The cage of a small storage robot turns by walking a pinion round a fixed toothed part, which is yours. It sits on the sled's flat top; take that face as z = 0 and the turning axis as centre.

The pinion has 12 teeth, module 0.8, 20°, profile shift +0.3. Its axis circles at radius 67.2, 95° either side of the 199° direction, and its teeth fill z 1.3 to 4.3. A wheel of 12.4 mm radius rides directly above, from z = 4.3. The peak torque about the centre is 0.41 N m.

The sled offers two pegs, 2.5 mm across and 2 high, at radius 50 (109° and 254°), and holes for 2.2 mm screws at radius 50 (125°, 169°, 229° and 289°). A bearing seat fills radius 44, and two stop posts reach out to radius 54. Yearly need: 2,000.

Only 190° of turning is used, so a full ring would waste material. A sector of 88 teeth covers 101° each side of the middle, 6° more than the pinion travels.

A centre distance of 67.2 with a 12-tooth pinion asks for the pitch of a 156-tooth gear. The teeth are shifted by -0.3 to match the pinion. They stand 3.8 high, 0.5 below the wheel that passes over them, and mesh over 2.5 mm. The tooth force is only 0.41 / 0.0624 = 6.6 N, so moulded acetal is ample.

Behind the teeth a band 3 mm thick starts at radius 54.5, just outside the stop posts. Six lugs reach inward from it. Two have 2.7 mm holes for the pegs, which place the gear; four have 2.4 mm holes for the screws, which only clamp it. A tooth gap lies at 199°, where the pinion stands in mid-travel.

CAD program (CadQuery, mm):

```python
"""Ring gear. A gear sector on lugs; a tooth gap lies at SECTOR_AT, where the pinion stands at mid-travel.
The sled's top, the brief's z = 0, lies at z = 6 here (SLED_TOP)."""

from math import acos, atan2, cos, degrees, pi, radians, sin, tan
import cadquery as cq

WALL = 2
SLIP = 0.2
CLEAR_S = 2.4
SLED_Z = 4
SLED_TOP = SLED_Z + WALL
TURN = 95
COARSE = 0.8
PRESSURE = 20
SHIFT = 0.3
BACKLASH = 0.05
RING_N = 156


def toward(at, length, angle):
    return at[0] + length * cos(radians(angle)), at[1] + length * sin(radians(angle))


def bearing(a, b):
    return degrees(atan2(b[1] - a[1], b[0] - a[0]))


SECTOR_AT, RING_RIM, RING_T, RING_TOP, RING_LUG_R, PEG_D = 199, (54.5, 59.4), 3, 9.8, 50, 2.5
RING_SCREWS = [toward((0, 0), RING_LUG_R, SECTOR_AT + a) for a in (-74, -30, 30, 90)]
RING_PEGS = [toward((0, 0), RING_LUG_R, a) for a in (109, 254)]


def level(z):
    return cq.Workplane("XY", origin=(0, 0, z))


def teeth(plane, module, count, shift, first, last):
    """The outline of a sector of involute teeth, from first to last with number 0 on +x, closed through the centre."""
    pitch_r, alpha = module * count / 2, radians(PRESSURE)
    base_r, tip_r, root_r = pitch_r * cos(alpha), pitch_r + module * (1 + shift), pitch_r - module * (1.25 - shift)

    def involute(r):
        return tan(acos(base_r / r)) - acos(base_r / r)

    def half(r):
        return degrees((module * (pi / 2 + 2 * shift * tan(alpha)) - BACKLASH) / (2 * pitch_r) + involute(pitch_r) - involute(r))

    def at(r, k, side):
        return toward((0, 0), r, 360 * k / count + side * half(r))

    middle_r = root_r + 0.45 * (tip_r - root_r)
    outline = plane.moveTo(0, 0)
    for k in range(first, last + 1):
        outline = (
            outline.lineTo(*at(root_r, k, -1))
            .threePointArc(at(middle_r, k, -1), at(tip_r, k, -1))
            .lineTo(*at(tip_r, k, 1))
            .threePointArc(at(middle_r, k, 1), at(root_r, k, 1))
        )
    return outline.close()


half = round((TURN + 7) * RING_N / 360)
ring = (
    teeth(level(SLED_TOP), COARSE, RING_N, -SHIFT, -half, half - 1)
    .extrude(RING_TOP - SLED_TOP)
    .rotate((0, 0, 0), (0, 0, 1), SECTOR_AT + 180 / RING_N)
    .cut(level(SLED_TOP).circle(RING_RIM[0]).extrude(RING_TOP - SLED_TOP))
    .cut(level(SLED_TOP + RING_T).circle(RING_RIM[1] - 0.5).extrude(RING_TOP - SLED_TOP - RING_T))
)

lug = (
    level(SLED_TOP)
    .box(RING_RIM[0] + 3 - (RING_LUG_R - 3.5), 7, RING_T, centered=(False, True, False))
    .edges("|Z")
    .fillet(2)
    .translate((RING_LUG_R - 3.5, 0, 0))
)
for at in RING_SCREWS + RING_PEGS:
    ring = ring.union(lug.rotate((0, 0, 0), (0, 0, 1), bearing((0, 0), at)))

ring = ring.cut(level(SLED_TOP).pushPoints(RING_SCREWS).circle(CLEAR_S / 2).extrude(RING_T))
ring = ring.cut(level(SLED_TOP).pushPoints(RING_PEGS).circle((PEG_D + SLIP) / 2).extrude(RING_T))

result = ring
```
